- Holds a hydraulic relief block above a broom's cross beam.
- Datum: the beam's flat top, which is 88.9 wide.
- Block: 150 long, 50 high and 50 deep, 2.6 kg. It is centred 200 above the beam and lies along it. Two M8 threads, 50 apart and level, are in its front face.
- Two 18 mm hoses leave its underside and two its top, 105 apart. The lower ones need room to bend before they reach the beam.
- With its share of the hoses the block weighs about 4.6 kg. Allow for shaking at 10 g.
- The broom's hood begins about 55 ahead of the stand.
- One per machine, 40 a year; wet grit all round.

The threads are in the block's front face, so one upright plate in front of them is all it needs. Top and underside stay free for the hoses.

The plate is 140 wide and 225 high, laser-cut from 7.94 mm S355 and welded along its foot to the beam. Shaking gives 450 N × 200 mm = 90 N m at that foot, and the plate's own 2 kg adds 196 N × 113 mm = 22 N m. The section there is 1,470 mm³, so the stress is 76 MPa.

The width is kept constant down to the weld, where the bending is greatest, and is just less than the block's length. Two 9 mm holes take the M8 bolts, which go in from the hood's side; 55 of room is enough to withdraw them. The top ends 25 above the holes, level with the block, and its corners are rounded to 12.

CAD program (OpenSCAD, mm):

```openscad
// Block stand, drawn lying flat.
//
// x runs along the beam, with the stand's middle at 410; y points up, with the beam's top at 279.45.
// The face at z = 0 lies against the block, and z points to the hood.

$fn = 96;
eps = 0.01;

T8 = 7.94;
CLEAR_M8 = 9;
SPINE = 88.9;
SPINE_Z = 235;
BLOCK_AT = [1860, 410, 480];
SPINE_TOP = SPINE_Z + SPINE / 2;

WIDTH = 140;
CORNER_R = 12;

BLOCK_BOLTS = [for (y = [-25, 25]) [BLOCK_AT[1] + y, BLOCK_AT[2]]];

// Round holes through the plate.
module holes(points, d) {
    for (p = points)
        translate([p[0], p[1], -eps])
            cylinder(d = d, h = T8 + 2 * eps);
}

// Square corners at the foot, round ones at the top.
module outline(y, foot, top) {
    hull() {
        translate([y - WIDTH / 2, foot])
            square([WIDTH, 1]);
        for (side = [-1, 1])
            translate([y + side * (WIDTH / 2 - CORNER_R), top - CORNER_R])
                circle(r = CORNER_R);
    }
}

difference() {
    linear_extrude(height = T8)
        outline(BLOCK_AT[1], SPINE_TOP, BLOCK_AT[2] + 25);
    holes(BLOCK_BOLTS, CLEAR_M8);
}
```
